Turns a robot's forearm through a push-pull link. Datum: shoulder axis and the arm's middle plane; distances go outward from that plane.

- Drive: reducer flange at 190 mm, spigot 320 reaching 25 inward, 18 M12 on a 346 circle.
- Inner support: ball bearing 100 × 150 × 24 on the lower arm's journal, from 101 to 125. Its outer ring must be free to slide.
- Link: its eye is 66 mm wide on the middle plane, 330 from the shoulder axis. It turns on an overhung pin with a 50 mm shank, whose flange seats at 100 with ten M8 on a 92 circle.
- Room: the lower arm's hub ends at 92, the turret's cheek begins at 200. The arm's back closes to 37° above the part.
- Load: 51 kN in the link, both ways; 10,150 N m. Travel 112°.
- Stops: a 60 mm polyurethane buffer on the arm's back meets the top edge; another, on the turret, meets the underside 250 mm along the part and 110 outward.
- Small features: an M8 hole in the outer flank for a clip or equipment; a zero mark on the hub's rim, to line up with the turret's.
- Yearly need: 600.

The link pulls on the middle plane, but the drive sits 190 mm to the side. The crank must therefore carry 51 kN sideways as well as turn, which bends and twists it. Ductile iron takes this load in both directions, and sand casting lets the section change along the way.

At the eye the metal lies between 37 and 100 mm, 4 mm clear of the link. Toward the hub it moves outward, thickens and becomes a cored box, which resists twist better than a plain web. A 12 mm blend joins the two. The estimate is 170 MPa in compression, and as much in tension when the load reverses, still to be tested both ways.

The top edge is waisted, as the arm's back comes down there to 37°.

The hub is a cup for the reducer's spigot, with a 150 mm seat for the support bearing behind it. That seat is 1.5 mm deeper than the bearing needs, so the outer ring floats and the two supports do not force each other.

The part in CadQuery (millimetres):

```python
"""Crank."""

import math
import cadquery as cq


def polar(r, angle):
    return (r * math.cos(math.radians(angle)), r * math.sin(math.radians(angle)))


def circle(d, count, start=0):
    return tuple(polar(d / 2, start + 360 * k / count) for k in range(count))


PITCH = {8: 1.25, 12: 1.75}
TAP_DRILL = {8: 6.8, 12: 10.2}
DRAFT = 1
STOCK = 3
LEAD_IN = 0.5
MOUNT_D = 28
DRILL_POINT = 118
CRANK_LENGTH = 330
CRANK_RISE = 22
FOREARM_DIP = 14
ZERO_MARK, MARK_ANGLE = (3, 2), 20  # diameter, depth; the shoulder's marks lie this far above the front
HUB_FACE = 190
HUB_D = 394
ARM_SPIGOT_D, ARM_SPIGOT_Z = 320, 165
ARM_CASE_SCREWS = (12, 55, circle(346, 18, 10), 225, HUB_FACE)  # m, length, points, head, face
CRANK_BACK = 100
CRANK_BEARING = (100, 150, 24)
CRANK_BEARING_Z = 101
LUG_IN, PIN_FACE, LUG_D = 37, 100, 124
CRANK_EYE = ((-300, -62, 40), (-392, -62, 58), (-392, 30, 58), (-310, 116, 40))
CRANK_WEB = ((-100, -130, 12), (-190, -66, 20), (-240, -17, 30), *CRANK_EYE, (-94, 170, 12))
CRANK_LUG = ((-204, 10, 30), *CRANK_EYE, (-198, 144, 40))
CRANK_FLANK = ((0, 0), (0, 184), (-188, 184, 40), (-325, PIN_FACE + STOCK), (-400, PIN_FACE + STOCK), (-400, 0))  # seen from above
CRANK_POCKET, CRANK_POCKET_DEPTH, CRANK_BLEND = ((-232, 14, 12), (-266, 14, 12), (-286, 88, 14), (-228, 100, 14)), 60, 12
CRANK_HOLLOW, CRANK_HOLLOW_Z = ((-110, -22, 12), (-206, -12, 20), (-206, 110, 20), (-130, 126, 30), (-80, 80, 12)), (120, 146)
CRANK_MOUNTS, CRANK_MOUNT_FACE = ((-250, 98),), 158
LINK_PIN_SCREWS = (8, 25, circle(92, 10), PIN_FACE + 10, PIN_FACE)
CRANK_PIN = (-CRANK_LENGTH, 0, 0)


def rounded(corners, plane="XY"):
    """A closed outline from corners (x, y) or (x, y, radius)."""
    ends = []
    for before, here, after in zip(corners[-1:] + corners[:-1], corners, corners[1:] + corners[:1]):
        p, r = cq.Vector(*here[:2]), here[2] if len(here) > 2 else 0
        a, b = (cq.Vector(*before[:2]) - p).normalized(), (cq.Vector(*after[:2]) - p).normalized()
        half = a.getAngle(b) / 2
        if r:
            ends.append((p + a * (r / math.tan(half)), p + (a + b).normalized() * (r / math.sin(half) - r), p + b * (r / math.tan(half))))
        else:
            ends.append((p, None, p))
    outline = cq.Workplane(plane).moveTo(ends[-1][2].x, ends[-1][2].y)
    for start, middle, end in ends:
        outline = outline.lineTo(start.x, start.y)
        if middle is not None:
            outline = outline.threePointArc((middle.x, middle.y), (end.x, end.y))
    return outline.close()


def spun(corners):
    """Corners (radius, z) revolved about z."""
    return rounded(corners, "XZ").revolve(360, (0, 0, 0), (0, 1, 0))


def drafted(corners, z0, z1, edge=0):
    """A cast block that draws from the parting at z0 to z1, its far edges rounded."""
    cast = rounded(corners[::-1]).extrude(abs(z1 - z0), taper=DRAFT)
    if edge:
        cast = cast.faces(">Z").edges().fillet(edge)
    if z1 < z0:
        cast = cast.mirror("XY")
    return cast.translate((0, 0, z0))


def boss(d, z0, z1, edge=0):
    """A round cast boss, d across at the parting."""
    r = d / 2 - (z1 - z0) * math.tan(math.radians(DRAFT))
    return spun(((0, z0), (d / 2, z0), (r, z1, edge), (0, z1)))


def seat(d, z0, z1):
    """A bored seat from its mouth at z0 to z1, with a lead-in."""
    r = d / 2
    return spun(((0, z0), (r + LEAD_IN, z0), (r, z0 + math.copysign(LEAD_IN, z1 - z0)), (r, z1), (0, z1)))


def point(r):
    """The length of a drill's point."""
    return r / math.tan(math.radians(DRILL_POINT / 2))


def tapped(points, face, m, thread, depth):
    """Tapped holes down from a face."""
    r = TAP_DRILL[m] / 2
    tool = spun(((0, 0), (m / 2, 0), (m / 2, -thread), (r, -thread), (r, -depth), (0, -depth - point(r)))).val()
    return cq.Workplane(origin=(0, 0, face)).pushPoints(points).eachpoint(lambda loc: tool.moved(loc), True)


def screw_holes(m, length, points, head, face):
    """Tapped holes for screws; the head bears at z = head, the thread starts at z = face."""
    pitch = PITCH[m]
    thread = math.ceil(length - abs(head - face) + 1.5 * pitch)
    return tapped(points, face, m, thread, math.ceil(thread + 2 * pitch))


# The crank is modelled with its axis along z, and turned to lie along y at the end.
lug = drafted(CRANK_LUG, CRANK_BACK, LUG_IN, 6).union(
    cq.Workplane(origin=(-CRANK_LENGTH, 0, CRANK_BACK)).box(HUB_D, HUB_D, 1, centered=(True, True, False))
)
root = lug.faces("|Z").faces(">Z[1]").val().innerWires()[0]
lug = lug.newObject(root.Edges()).fillet(CRANK_BLEND)
lug = lug.intersect(drafted(CRANK_WEB, CRANK_BACK, LUG_IN))

flank = rounded(CRANK_FLANK, "XZ").extrude(HUB_D, both=True)
web = drafted(CRANK_WEB, CRANK_BACK, HUB_FACE).intersect(flank)

body = boss(HUB_D - 2, CRANK_BACK, HUB_FACE + STOCK, 3).union(web)
for x, y in CRANK_MOUNTS:
    body = body.union(boss(MOUNT_D, CRANK_BACK, CRANK_MOUNT_FACE).translate((x, y, 0)))
body = (
    body.union(lug)
    .cut(drafted(CRANK_POCKET, LUG_IN, LUG_IN + CRANK_POCKET_DEPTH, 8))
    .cut(spun(((0, LUG_IN), (30, LUG_IN), (27, LUG_IN + 3), (0, LUG_IN + 12))).translate(CRANK_PIN))
)

r, face = ARM_SPIGOT_D / 2, HUB_FACE + STOCK
core = (
    rounded(CRANK_HOLLOW)  # the web's root is a box
    .extrude(CRANK_HOLLOW_Z[1] - CRANK_HOLLOW_Z[0])
    .faces("|Z")
    .edges()
    .fillet(10)
    .translate((0, 0, CRANK_HOLLOW_Z[0]))
    .union(spun(((0, 138), (87, 138, 6), (90, 116), (r - 7, 116, 3), (r - 4, face), (r - 7, face + 40), (0, face + 40))))
)

mark_d, mark_depth = ZERO_MARK
# a witness mark on the rim; the two across a joint line up at its zero
zero_mark = (
    spun(((0, 0), (mark_d / 2, 0), (mark_d / 2, -mark_depth), (0, -mark_depth - point(mark_d / 2))))
    .rotate((0, 0, 0), (0, 1, 0), 90)
    .translate((HUB_D / 2 - 2.3, 0, HUB_FACE - 8))
    .rotate((0, 0, 0), (0, 0, 1), FOREARM_DIP - CRANK_RISE - MARK_ANGLE)
)

crank = (
    body.cut(core)
    .cut(cq.Workplane(origin=(0, 0, HUB_FACE)).circle(HUB_D / 2 + 3).extrude(STOCK + 1))
    .cut(seat(ARM_SPIGOT_D, HUB_FACE, ARM_SPIGOT_Z - 2))
    .cut(cq.Workplane(origin=(-CRANK_LENGTH, 0, PIN_FACE)).circle(LUG_D / 2 - 4).extrude(38))
    .cut(seat(50, PIN_FACE, LUG_IN + 2).translate(CRANK_PIN))
    # the outer ring floats, so that the reducer alone holds the crank endways
    .cut(seat(CRANK_BEARING[1], CRANK_BACK, CRANK_BEARING_Z + CRANK_BEARING[2] + 1.5))
    .cut(screw_holes(*ARM_CASE_SCREWS))
    .cut(screw_holes(*LINK_PIN_SCREWS).translate(CRANK_PIN))
    .cut(tapped(CRANK_MOUNTS, CRANK_MOUNT_FACE, 8, 12, 16))
    .cut(zero_mark)
)

result = crank.rotate((0, 0, 0), (1, 0, 0), -90)
```
